- Hinged carrier of a three-pole fuse switch: holds three NH00 links and pulls them from their jaws together. 20,000 a year.
- Datum: switch centre on its mounting plane; y up, z out; mm.
- Links at x 0, ±33: grip lugs 45 apart inside, necks 6 wide, heads up to 25 wide from z 62 to 72. Bodies 30 wide, ends at y ±27.
- Pivots at y −68, z 30: 8 round, flats 5.5 apart, out to x ±55. The lid must lift off only when 70 degrees open.
- Base sides at x ±50.5, with 1.5 high detent nubs at y 40, z 30. Guards' front faces at z 46 serve as stops.
- Per link: a sliding window 27.6 wide, and a push-button catch with a 14.8 axle at y 32, z 75.1, a 4 round coil spring at y 37 and a snap-in cover 25 wide, its back at z 76.6.
- Upper guard: arc chutes at x 0, ±33, each 25 wide, from y 29 to 52, stand out to z 62.5. A sealing hasp 2.3 thick at x 44 passes through the lid to z 84; its wire hole is at y 42.2, z 81.5.
- Base: grooves for partitions between the links at x ±16.5, out to y ±33.5, 2.6 wide at z 44 and 1.9 at their floor, z 8.2.
- 200 N pull at the handle, about 125 N per pivot.
- Phases separated by about 8 of air; no finger access.

The lid is handle, insulator and link holder in one, so it is moulded in flame-retardant glass-filled polyamide. The front is 3 mm thick and the side skirts 2 to 2.7 mm.

Slotted shelves with their tops at z 62 carry the lug heads; 6.8 mm slots pass the 6 mm necks. Above them, wells 25.6 mm wide take the heads, and the windows slide over them. Seats at the upper end hold each catch, its axle and its spring.

Two partitions between the links reach y ±30.3, 3.3 mm beyond the bodies, and move with them. Their feet stop the closed lid on the upper guard.

The hinge hooks have an 8.4 mm bore and a 6 mm mouth, which lines up with the pivots' flats only at 70 degrees. There the heels land on the lower guard.

The handle bar lies at y 84, 152 mm above the hinge, for a long lever. A scoop below it makes room for the fingers. Tongues at y 40, freed by slots, flex over the detent nubs.

CAD program (CadQuery, mm):

```python
"""Lid."""

from math import cos, radians, sin, tan
import cadquery as cq

DRAFT = 0.6
WALL = 3
SWITCH_W = 106
SWITCH_L = 196
POLE = 33
POLES = (-POLE, 0, POLE)
PIVOT_Y, PIVOT_Z, PIVOT_D, PIVOT_FLAT, OPEN = -68, 30, 8, 5.5, 70
HOOK_R, HOOK_BACK, HOOK_X, POST = 12, 3, 55, 5.5  # the open lid's heels land on the guard's corner posts
DETENT_Y = 40
GUARD_H = 46
SKIRT_Y = 80
SKIRT_Z = 24
EYE_X = 44
EYE_Y = 44.5
EYE_D = 8
HASP_T = 2.3
HASP_Y = 42.2
BLADE_Z = 27
BETWEEN = (-POLE / 2, POLE / 2)
PARTITION_T = 2.4
PARTITION_Y = 30.3
PARTITION_Z = 8.7
LID_END, LID_H, LID_IN, LID_SKIRT_Z = -54, 80, 50.95, 40
LUG_Y, LUG_SLOT, LUG_Z, LUG_ROOF, SHELF_T = 22.5, 6.8, BLADE_Z + 35, BLADE_Z + 45.4, 1.8
SCOOP, SCOOP_T, SCOOP_END = [(50, 82), (57.5, 63), (68, 49)], 2.5, 77.5
HANDLE_Y, HANDLE_Z, HANDLE_R, HANDLE_RIBS, HANDLE_PITCH = 84, 81, 6, 23, 4.3
WELL_W, WELL_Y, FRAME_W, FRAME_Z, CROSS_Y, CROSS_T = 25.6, (-50, 30), 28.4, 70, (-31.5, 20.9), 2.2
BLOCK = [(8, CROSS_Y[0]), (13, CROSS_Y[0]), (13, -6), (11.3, -6), (8, -14.5)]  # one each side, over the lower lug's head
WINDOW_W = 27.6
WINDOW_Z = 78.2
TEST_D = 4.2
LEG_Y, LEG_L = (-47.4, 3.5), 5
CLICKS = [(s * (WELL_W / 2 + 0.5), LEG_Y[1] + LEG_L / 2 + 0.8) for s in (-1, 1)]  # ribs that keep a window shut
BUTTON_Y = 35.5
BUTTON_D = 10
KEEPER_Y = 15.5
KEEPER_Z = 76.6
AXLE_Y = 32
AXLE_D = 2.8
AXLE_L = 14.8
SEAT_W = 16
CATCH_Z = 73.6
TOOTH_Y = 26.5
TOOTH_W = 3
COIL_Y = 37
COIL_Z = 67
COIL_D = 4
DETENT_W, DETENT_ROOT = 11, 52
FLAT = [cq.Location()]
ACROSS = [cq.Location(cq.Plane.named("YZ"))]
AT_POLES = [cq.Location((x, 0, 0)) for x in POLES]


def grow(outline, start, end, draft=DRAFT, at=((0, 0),), on=FLAT):
    """Extrudes an outline from start to end at each point of each plane, narrowing by the draft."""
    solid = outline.extrude(abs(end - start), combine=False, taper=draft).solids().val()
    solid = solid if end > start else solid.mirror("XY")
    return cq.Workplane().newObject([solid.moved(plane * cq.Location((x, y, start))) for plane in on for x, y in at])


def pad(width, y, start, end, x=(0,), **how):
    """A rectangle at each x, from y[0] to y[1] or y long about the middle."""
    y0, y1 = y if isinstance(y, tuple) else (-y / 2, y / 2)
    return grow(cq.Workplane().rect(width, y1 - y0), start, end, at=[(u, (y0 + y1) / 2) for u in x], **how)


def boss(d, start, end, at=((0, 0),), **how):
    return grow(cq.Workplane().circle(d / 2), start, end, at=at, **how)


def prism(points, start, end, **how):
    """A polygon."""
    return grow(cq.Workplane().polyline(points).close(), start, end, **how)


def mirrored(half):
    return [(-x, y) for x, y in half[::-1]] + half


def about_pivot(y, z):
    """Where a point of the open lid, given from the pivot, lies when the lid is shut."""
    c, s = cos(radians(OPEN)), sin(radians(OPEN))
    return PIVOT_Y + y * c + z * s, PIVOT_Z - y * s + z * c


def lid_room():
    return pad(2 * LID_IN, 2 * SWITCH_L, 14, LID_H + 10, draft=0.55)


def scoop_room():
    """The room for the fingers, before the scoop and above the handle."""
    outline = (
        cq.Workplane()
        .moveTo(*SCOOP[0])
        .threePointArc(SCOOP[1], SCOOP[2])
        .lineTo(SCOOP_END, SCOOP[2][1])
        .lineTo(SCOOP_END, HANDLE_Z)
        .lineTo(95, HANDLE_Z)
        .lineTo(95, LID_H + 10)
        .lineTo(SCOOP[0][0], LID_H + 10)
        .close()
    )
    room = grow(outline, -SWITCH_W, SWITCH_W, draft=0, on=ACROSS)
    return room.intersect(pad(2 * LID_IN + 0.3, 2 * SWITCH_L, LID_H + 10, GUARD_H, draft=0.55))


def wells():
    """Three pockets in a row for each fuse, parted by two cross walls."""
    low, high = ((y - CROSS_T / 2, y + CROSS_T / 2) for y in CROSS_Y)
    pockets = cq.Workplane()
    for y in ((WELL_Y[0], low[0]), (low[1], high[0]), (high[1], WELL_Y[1])):
        pockets = pockets.add(pad(WELL_W, y, LID_H, LUG_Z, x=POLES))
    return pockets


def arch(r, start, end, **how):
    """The round-headed outline about a catch's button."""
    x, y = r * cos(radians(15)), BUTTON_Y + r * sin(radians(15))
    outline = (
        cq.Workplane()
        .moveTo(x, y)
        .threePointArc((0, BUTTON_Y + r), (-x, y))
        .lineTo(-r - 1.5, WELL_Y[1] - 1)
        .lineTo(r + 1.5, WELL_Y[1] - 1)
        .close()
    )
    return grow(outline, start, end, **how)


side, under, shelf = SWITCH_W / 2, LID_H - WALL, LUG_Z - SHELF_T
stop_y, stop_z, mouth = -SWITCH_L / 2 - PIVOT_Y, GUARD_H - PIVOT_Z, PIVOT_FLAT / 2 + 0.25
heel = [(stop_y, stop_z), (stop_y + POST - 1, stop_z), (stop_y + POST, stop_z + 0.8), (1 - SKIRT_Y - PIVOT_Y, stop_z + 0.8), (-8, mouth)]
profile = [
    (LID_END, LID_H), (LID_END, LID_H - 4), *(about_pivot(y, z) for y, z in heel),
    (PIVOT_Y + 9, PIVOT_Z - 6), (-43, LID_SKIRT_Z), (DETENT_Y - DETENT_W / 2, LID_SKIRT_Z), (DETENT_Y - DETENT_W / 2, SKIRT_Z),
    (DETENT_Y + DETENT_W / 2, SKIRT_Z), (DETENT_Y + DETENT_W / 2, LID_SKIRT_Z), (75, LID_SKIRT_Z), (79, GUARD_H + 0.5),
    (HANDLE_Y, GUARD_H + 0.5), (HANDLE_Y, HANDLE_Z + HANDLE_R), SCOOP[0], (WELL_Y[1], LID_H),
]
below = [(y - SCOOP_T + 0.3, z - dz) for (y, z), dz in zip(SCOOP, (3, 1.2, 1.5))]
front = (
    cq.Workplane()
    .polyline([SCOOP[0], (WELL_Y[1], LID_H), (LID_END, LID_H), (LID_END, under), (LID_END + 0.4, GUARD_H + 1), (LID_END + 2.2, GUARD_H + 1),
               (LID_END + 2.6, under), (WELL_Y[1], under), below[0]])
    .threePointArc(below[1], below[2])
    .lineTo(SCOOP_END, below[2][1])  # arc gas leaves under this floor, past the hand
    .lineTo(SCOOP_END, SCOOP[2][1])
    .lineTo(*SCOOP[2])
    .threePointArc(SCOOP[1], SCOOP[0])
    .close()
)

lid = prism(profile, -side, side, draft=0, on=ACROSS)
lid = lid.cut(grow(cq.Workplane().slot2D(29, 17), -side, side, draft=0, at=[(HANDLE_Y, 65)], on=ACROSS))
lid = lid.union(boss(2 * HANDLE_R, -side, side, [(HANDLE_Y, HANDLE_Z)], draft=0, on=ACROSS))
lid = lid.cut(pad(3, (DETENT_ROOT - 30, DETENT_ROOT), -side, side, x=[DETENT_Y + s * DETENT_W / 2 for s in (-1, 1)], draft=0, on=ACROSS))  # detent tongue
lid = lid.cut(pad(5, (PIVOT_Z - 1.4, PIVOT_Z + 2.6), -side, side, x=(DETENT_Y,), draft=0, on=ACROSS))

# Hinge hooks, whose mouths point down when the lid is open
lid = lid.union(boss(2 * HOOK_R, -HOOK_X, HOOK_X, [about_pivot(HOOK_BACK, 0)], draft=0, on=ACROSS))
lid = lid.cut(boss(PIVOT_D + 0.4, -HOOK_X, HOOK_X, [(PIVOT_Y, PIVOT_Z)], draft=0, on=ACROSS))
lid = lid.cut(prism([about_pivot(y, z) for y, z in ((0, -mouth), (0, mouth), (-HOOK_R, mouth), (-HOOK_R, -mouth))], -HOOK_X, HOOK_X, draft=0, on=ACROSS))
lid = lid.cut(lid_room())
lid = lid.union(grow(front, -LID_IN, LID_IN, draft=0, on=ACROSS))

# Partitions: their feet stop the lid on the upper guard
partition = prism(
    [(-PARTITION_Y, PARTITION_Z), (PARTITION_Y, PARTITION_Z), (PARTITION_Y + 0.4, GUARD_H), (SCOOP_END - 0.5, GUARD_H), (SCOOP_END - 0.4, SCOOP[2][1]),
     (SCOOP[0][0], under + 4), (WELL_Y[1], under + 1), (-PARTITION_Y - 0.7, under + 1)], -POLE, POLE, draft=0, on=ACROSS)
for x in BETWEEN:
    lid = lid.union(partition.intersect(pad(PARTITION_T, 2 * SWITCH_L, under + 4, PARTITION_Z, x=(x,), draft=0.55)))
lid = lid.cut(scoop_room())

# Handle: a deep spine with a web, and a row of round ribs
along = dict(draft=0, at=[(HANDLE_Y, HANDLE_Z)], on=ACROSS)
spine = (
    boss(2 * (HANDLE_R - 0.6), 1 - side, side - 1, **along)
    .cut(prism([(-0.9, 6), (-0.7, 1), (6, 0.8), (6, -0.8), (-0.7, -1), (-0.9, -6), (8, -6), (8, 6)], 1 - side, side - 1, **along))
    .union(prism([(0.6 - HANDLE_R, 0), (-5, -7.5), (-0.9, -7.5), (-0.7, 0)], 1 - side, side - 1, **along))
)
lid = lid.union(spine)
rim = 1.2 - HANDLE_R / tan(radians(86))
rib = (
    cq.Workplane()
    .polyline([(-1.2, 0), (1.2, 0), (rim, HANDLE_R), (-rim, HANDLE_R)])
    .close()
    .revolve(360, (0, 0, 0), (1, 0, 0))
    .solids()
    .val()
)
ribs = [rib.moved(cq.Location((HANDLE_PITCH * (k - (HANDLE_RIBS - 1) / 2), HANDLE_Y, HANDLE_Z))) for k in range(HANDLE_RIBS)]
lid = lid.union(cq.Workplane().newObject(ribs))

# One well for each fuse; slotted shelves on its cross walls hold the grip lugs
lid = lid.union(pad(FRAME_W, (LID_END + 1.5, WELL_Y[1] - 3), under, FRAME_Z, x=POLES))
for y in CROSS_Y:
    lid = lid.union(pad(2 * LID_IN, (y - 1.6, y + 1.6), under, shelf))
lid = lid.union(arch(8.8, LID_H - 0.5, LUG_ROOF, on=AT_POLES))
lid = lid.cut(wells())
slot, wide, stop = LUG_SLOT / 2, WELL_W / 2 - 0.3, -LUG_Y - 2.9
for half in ([(slot, stop), (slot, -20), (5.5, -17.3), (7.8, -17.3), (7.8, CROSS_Y[0])],
             [(slot, LUG_Y - 0.1), (slot, 25.3), (5, 27), (wide - 2, 27), (wide, 25), (wide, KEEPER_Y - 0.8)]):
    lid = lid.union(prism(mirrored(half), shelf, LUG_Z, draft=0, on=AT_POLES))
lid = lid.union(pad(2, (CROSS_Y[0], stop), LUG_Z, LUG_ROOF, x=(-5.5, 5.5), on=AT_POLES))
for block in (BLOCK, [(-x, y) for x, y in BLOCK[::-1]]):
    lid = lid.union(prism(block, LUG_ROOF, under, on=AT_POLES))
lid = lid.union(boss(2, FRAME_Z, FRAME_Z + 2, CLICKS, on=AT_POLES))
lid = lid.union(boss(TEST_D + 2.4, shelf, WINDOW_Z, [(0, CROSS_Y[0])], on=AT_POLES))  # shuts the test hole
lid = lid.cut(boss(3.4, shelf, under - 0.5, [(0, CROSS_Y[0])], on=AT_POLES))
lid = lid.cut(pad(WINDOW_W + 0.4, (LID_END - 1, WELL_Y[1]), LID_H, WINDOW_Z, x=POLES, draft=0))

# Seats for the catch, its axle and its spring, under the catch cover
lid = lid.cut(pad(WELL_W - 0.1, (KEEPER_Y, TOOTH_Y), WINDOW_Z, KEEPER_Z, x=POLES, draft=0))
lid = lid.union(pad(SEAT_W, (TOOTH_Y + 0.8, WELL_Y[1] + 0.5), LUG_ROOF, KEEPER_Z, x=POLES))
lid = lid.cut(arch(7.2, LID_H + 2, KEEPER_Z, on=AT_POLES))
lid = lid.cut(boss(BUTTON_D + 2, KEEPER_Z, CATCH_Z, [(0, BUTTON_Y + 0.7)], on=AT_POLES))
lid = lid.cut(pad(AXLE_L + 0.4, (AXLE_Y - AXLE_D / 2 - 0.15, AXLE_Y + AXLE_D / 2 + 0.15), KEEPER_Z, CATCH_Z, x=POLES))
lid = lid.cut(pad(8.6, (TOOTH_Y, AXLE_Y), KEEPER_Z, CATCH_Z, x=POLES))
lid = lid.cut(pad(TOOTH_W + 0.8, (TOOTH_Y, AXLE_Y - 1), CATCH_Z, LUG_ROOF, x=POLES))
lid = lid.union(boss(COIL_D + 2.4, LUG_ROOF, COIL_Z - 1.2, [(0, COIL_Y)], on=AT_POLES))
lid = lid.cut(boss(COIL_D + 0.5, CATCH_Z, COIL_Z, [(0, COIL_Y)], on=AT_POLES))

# Name field, sealing eye, grip grooves and rings
lid = lid.cut(pad(17, (44.5, 47.5), LID_H + 2, LID_H + 0.7, draft=0))
lid = lid.cut(boss(EYE_D, LID_H + 2, LID_H + 0.2, [(EYE_X, EYE_Y)], draft=0))
lid = lid.cut(pad(HASP_T + 1, (HASP_Y - 3.2, 47.8), LID_H + 2, under, x=(EYE_X,), draft=0))
for s in (-1, 1):
    for k in range(5):
        lid = lid.cut(pad(78, (56 + 4.6 * k, 58 + 4.6 * k), s * side, s * (side - 0.7), x=(-11,), draft=5, on=ACROSS))
    lid = lid.union(boss(15, s * (side - 0.8), s * (side + 0.6), [(-30, 61), (52, 61)], draft=5, on=ACROSS))
    lid = lid.cut(boss(11, s * (side + 0.6), s * (side - 1), [(-30, 61), (52, 61)], draft=30, on=ACROSS))
    lid = lid.cut(boss(7, s * side, s * (side - 1.2), [(HANDLE_Y, HANDLE_Z)], draft=5, on=ACROSS))

result = lid
```
